- Job: keeps the right end of a glass reagent tank in place on a laboratory dipping machine.
- Datum: midway between two support posts, on their top plane. Outward is to the right.
- Posts: 11 mm across, 69 mm in front of and behind the datum. An M4 screw comes up through each and reaches 10 mm above the plane.
- Tank: 22 mm deep, centred 48 mm in front of the datum. Its end face lies 4 mm outward. It stands on a glass plate 25 mm below the plane and is 100 or 200 mm high; it must lift out freely.
- The glass plate ends 15 mm outward and 80 mm to front and rear. Nothing may overhang it.
- Loads: knocks from hands and tank.
- Environment: drips of acid and solvent, daily wiping.
- 250 a year.

The tank must drop in from above and stay put, so I make a straight bar with a notch through its full height. The notch is 23 mm wide for the 22 mm tank and ends 0.5 mm beyond its end face, leaving 10.5 mm of bar outside it.

The bar is 30 × 160 mm, which brings its outer side and ends flush with the glass. At 28 mm high it surrounds the tank from 25 to 53 mm above its foot, useful for the tall one.

I mill it from black PVC. It resists acid drips and is kinder to the glass than metal; solvents such as acetone must be wiped off. Two blind M4 threads, 12 mm deep, take the screws from below, so the top has no holes to collect liquid. The outer top edges and upright corners have 2.5 mm chamfers for hands and cloths.

CAD program (CadQuery, mm):

```python
"""Right rail."""

import cadquery as cq

PITCH = {2: 0.4, 2.5: 0.45, 3: 0.5, 4: 0.7, 5: 0.8}
BASE_D = 160
POST_X, POST_Y = 110, 69
RAIL_W, RAIL_H, RAIL_BEVEL, RAIL_THREAD = 30, 28, 2.5, 12
TANK_W = 228
TANK_D = 22
TANK_Y = -48
NOTCH_W, NOTCH_X = TANK_D + 1, TANK_W / 2 + 0.5 - POST_X
SIDES = (-1, 1)


def tapped(points, size, depth):
    """A blind thread, with its core hole three pitches deeper."""
    holes = cq.Workplane("XY").pushPoints(points)
    thread = holes.circle(size / 2).extrude(depth)
    core = holes.circle((size - PITCH[size]) / 2).extrude(depth + 3 * PITCH[size])
    return thread.union(core)


rail = (
    cq.Workplane("XY")
    .box(RAIL_W, BASE_D, RAIL_H, centered=(True, True, False))
    .edges("|Z").chamfer(RAIL_BEVEL)
    .faces(">Z").edges().chamfer(RAIL_BEVEL)
)

notch = (
    cq.Workplane("XY")
    .moveTo(-RAIL_W, TANK_Y - NOTCH_W / 2)
    .rect(NOTCH_X + RAIL_W, NOTCH_W, centered=False)
    .extrude(RAIL_H)
)

result = rail.cut(notch).cut(tapped([(0, s * POST_Y) for s in SIDES], 4, RAIL_THREAD))
```
